- Closes the rear of a 60 mm servo motor, carries the rear bearing and seats the encoder. Stations z run rearward from the housing's end face.
- Housing: bore 56; M3 threads on a 64 mm circle at 57° and every 90° on. Resin inside ends at z -3.4.
- Bearing 12 x 28 x 8 at z -2 to 6. It must slide as the motor warms. A 27 x 21 mm wave washer behind it works at 1.2 mm height and presses with 45 N.
- Encoder cover: end face at z 6.5, bore 55; M3 screws on the 64 mm circle at 33° and every 90° on, reaching 5 mm in.
- Encoder carrier: flat seat at z 9.5, centred in a 20 mm hole; two M2.5 screws on a 34.5 mm circle at 0° and 180°, reaching 4.4 mm in.
- Both joints take O-rings of 1 mm cord.
- Keep 9 mm lanes free at 45° on a 70 mm circle, for the mounting screws.
- Radial load 59 N; 20,000 a year.

Four pieces are centred here, so the two spigots, the bearing seat and the rear hole are turned on a casting of A380. The loads are small, and die casting gives the fluted outline, the pocket and the ribs at little cost at this volume.

The seat is 28.02 mm, which lets the bearing slide. Its floor at z 7.2 leaves the washer its 1.2 mm. The boss round it is 33 mm outside, about 2.5 mm of wall, but 2.0 mm where the two M2.5 holes run on along its side. A pocket opens toward the winding, leaves a 3 mm rear wall and is crossed by four ribs. Two small bosses on the pocket's floor lengthen the M2.5 threads to 5.5 mm.

Each spigot is 3 mm long with 0.04 mm of play, and has its O-ring groove at the root. The 3.4 mm clearance holes leave only 0.9 to 1.1 mm of wall toward the flutes. That is the price of screws that stay outside the sealed bores.

The part in FreeCAD (millimetres):

```python
"""Rear shield."""

import math

import FreeCAD as App
import Part
from FreeCAD import Vector

FRAME = 60
MOUNT_PCD = 70
FLUTE_R, RIB_R = 4.5, 2
HOUSING_X = 8.5
HOUSING_L = 72
REAR_T = 6.5
REAR_X = HOUSING_X + HOUSING_L
CASE_PCD, CASE_ANGLE = 64, 57
COVER_ANGLE = 90 - CASE_ANGLE
M3 = 3
M3_CLEAR = 3.4
M25 = 2.5
LEAD_IN = 0.3
STOCK = 0.5  # on the machined faces of the castings
DRAFT_OUT = 2
DRAFT_IN = 3.5
SPIGOT_D, SPIGOT_L, SPIGOT_PLAY = 55, 3, 0.04
GROOVE_W = 1.6
GROOVE_DEPTH = 0.8
REAR_BEARING = (12, 28, 8, 17.1)
REAR_BEARING_X = 78.5
FLOAT_PLAY = 0.02
REAR_SEAT_D = REAR_BEARING[1] + FLOAT_PLAY
WAVE_X = REAR_BEARING_X + REAR_BEARING[2]
WAVE_H = 1.2
REAR_BOSS_D, REAR_POCKET_D, REAR_WALL, REAR_HOLE_D, CAST_RIB_T, CAST_R = 33, 51, 3, 20, 2, 0.6
STATOR_D = 56
ENCODER_PCD = 34.5

ORIGIN, AXIS_Z = Vector(0, 0, 0), Vector(0, 0, 1)
XZ = App.Placement(ORIGIN, App.Rotation(Vector(1, 0, 0), 90))


def polar(r, angle):
    return r * math.cos(math.radians(angle)), r * math.sin(math.radians(angle))


def lean(height, angle):
    return height * math.tan(math.radians(angle))


def on_circle(d, count, start=0):
    return [polar(d / 2, start + 360 * k / count) for k in range(count)]


def level(z):
    return App.Placement(Vector(0, 0, z), App.Rotation())


def outline(corners, plane):
    """A wire through corners (x, y), or (x, y, radius) where they are rounded."""
    points = [plane.multVec(Vector(c[0], c[1], 0)) for c in corners]
    arcs, ends = [], []
    for k, corner in enumerate(corners):
        p = points[k]
        if len(corner) < 3:
            arcs.append(None)
            ends.append((p, p))
            continue
        radius = corner[2]
        u = (points[k - 1] - p).normalize()
        v = (points[(k + 1) % len(points)] - p).normalize()
        half = u.getAngle(v) / 2
        start = p + u * (radius / math.tan(half))
        end = p + v * (radius / math.tan(half))
        middle = p + (u + v).normalize() * (radius / math.sin(half) - radius)
        arcs.append(Part.Arc(start, middle, end).toShape())
        ends.append((start, end))
    edges = []
    for k, arc in enumerate(arcs):
        if arc:
            edges.append(arc)
        edges.append(Part.LineSegment(ends[k][1], ends[(k + 1) % len(ends)][0]).toShape())
    return Part.Wire(edges)


def turned(corners):
    """A round piece with the section (r, z)."""
    return Part.Face(outline(corners, XZ)).revolve(ORIGIN, AXIS_Z, 360)


def quarters(corners):
    return [(*polar(math.hypot(x, y), math.degrees(math.atan2(y, x)) + 90 * k), *radius)
            for k in range(4) for x, y, *radius in corners]


FLUTE_AT = polar(MOUNT_PCD / 2, 45)[0] - FLUTE_R
CASE_HOLES = on_circle(CASE_PCD, 4, CASE_ANGLE)
COVER_HOLES = on_circle(CASE_PCD, 4, COVER_ANGLE)
ENCODER_HOLES = on_circle(ENCODER_PCD, 2)


def body_corners(inset):
    """The corners of the body, with its walls moved in by inset."""
    side, flute = FRAME / 2 - inset, FLUTE_AT - inset
    return quarters([(side, flute, RIB_R - inset), (flute, flute, FLUTE_R + inset), (flute, side, RIB_R - inset)])


def round_spigot(bore, face, way):
    """What is turned away round a spigot that stands on z = face and points along way."""
    r, root = (bore - SPIGOT_PLAY) / 2, bore / 2 - GROOVE_DEPTH
    steps = [(FRAME, 0), (root, 0), (root, GROOVE_W), (r, GROOVE_W), (r, SPIGOT_L - LEAD_IN), (r - LEAD_IN, SPIGOT_L), (FRAME, SPIGOT_L)]
    return turned([(x, face + way * z) for x, z in steps])


REAR_END = REAR_T + SPIGOT_L
REAR_SEAT_FLOOR = WAVE_X + WAVE_H - REAR_X


def pocket_rib(top, height):
    """A rib along x that hangs from z = top, with its walls leaning in."""
    middle = (REAR_BOSS_D + REAR_POCKET_D) / 4
    wires = []
    for depth in (0, height):
        inset = lean(depth, DRAFT_IN)
        x = (REAR_POCKET_D - REAR_BOSS_D) / 4 + 0.5 - inset
        y = (CAST_RIB_T + STOCK) / 2 - inset
        wires.append(outline([(middle - x, -y), (middle + x, -y), (middle + x, y), (middle - x, y)], level(top - depth)))
    return Part.makeLoft(wires, True, True)


def rear_shield_casting():
    floor, seat, hole = REAR_END - REAR_WALL, REAR_BEARING[1] / 2 - STOCK, REAR_HOLE_D / 2 - STOCK
    front, rear, flare = STATOR_D / 2 + STOCK, SPIGOT_D / 2 + STOCK, lean(SPIGOT_L, DRAFT_IN)
    height = REAR_T + 2 * STOCK
    casting = Part.makeLoft([
        outline(body_corners(0), level(-STOCK)),
        outline(body_corners(lean(height, DRAFT_OUT)), level(height - STOCK))], True, True)
    casting = casting.cut(Part.makeCylinder(REAR_POCKET_D / 2 + 1, FRAME, Vector(0, 0, -FRAME / 2)))
    casting = casting.fuse(turned([
        (seat + STOCK / 2, -SPIGOT_L), (REAR_BOSS_D / 2, -SPIGOT_L), (REAR_BOSS_D / 2 + lean(floor + SPIGOT_L, DRAFT_IN), floor, 1.5),
        (REAR_POCKET_D / 2 - lean(floor + SPIGOT_L, DRAFT_IN), floor, 1.5), (REAR_POCKET_D / 2, -SPIGOT_L), (front, -SPIGOT_L), (front + flare, 0),
        (rear + flare, REAR_T), (rear, REAR_END + STOCK), (hole, REAR_END + STOCK), (hole - flare, REAR_SEAT_FLOOR - STOCK),
        (seat - STOCK / 2, REAR_SEAT_FLOOR - STOCK, 1)])).removeSplitter()

    # Ribs, and two bosses for the encoder's screws
    pocket_floor = floor + STOCK
    rib = pocket_rib(pocket_floor, floor)
    ribs = [rib.rotated(ORIGIN, AXIS_Z, 45 + 90 * k) for k in range(4)]
    casting = casting.multiFuse(ribs).removeSplitter()

    def at_rib_root(edge):
        """Where a rib meets the pocket; the long edges of its free face stay sharp."""
        c = edge.CenterOfMass
        r = math.hypot(c.x, c.y)
        free_face = pocket_floor - floor
        return (REAR_BOSS_D / 2 < r < REAR_POCKET_D / 2
                and free_face - 0.01 < c.z < floor + 0.01
                and abs(abs(c.x) - abs(c.y)) / math.sqrt(2) < (CAST_RIB_T + STOCK) / 2
                and (c.z > free_face + 0.01 or abs(r - (REAR_BOSS_D + REAR_POCKET_D) / 4) > 1))

    casting = casting.makeFillet(CAST_R, [e for e in casting.Edges if at_rib_root(e)])
    bosses = [Part.makeCone(M25 + STOCK - lean(REAR_WALL, DRAFT_IN), M25 + STOCK, REAR_WALL, Vector(x, y, pocket_floor - REAR_WALL))
              for x, y in ENCODER_HOLES]
    return casting.multiFuse(bosses).removeSplitter()


seat, hole = REAR_SEAT_D / 2, REAR_HOLE_D / 2
shield = rear_shield_casting()
shield = shield.cut(Part.makeCylinder(FRAME, FRAME, Vector(0, 0, REAR_END)))
shield = shield.cut(round_spigot(STATOR_D, 0, -1))
shield = shield.cut(round_spigot(SPIGOT_D, REAR_T, 1))
shield = shield.cut(turned([(0, -SPIGOT_L), (seat + LEAD_IN, -SPIGOT_L), (seat, LEAD_IN - SPIGOT_L), (seat, REAR_SEAT_FLOOR), (hole, REAR_SEAT_FLOOR),
                            (hole, REAR_END - LEAD_IN), (hole + LEAD_IN, REAR_END), (0, REAR_END)]))
for places, d in ((CASE_HOLES, M3_CLEAR), (COVER_HOLES, M3), (ENCODER_HOLES, M25)):
    for x, y in places:
        shield = shield.cut(Part.makeCylinder(d / 2, FRAME, Vector(x, y, -FRAME / 2)))

result = shield.removeSplitter()
Part.show(result)
```
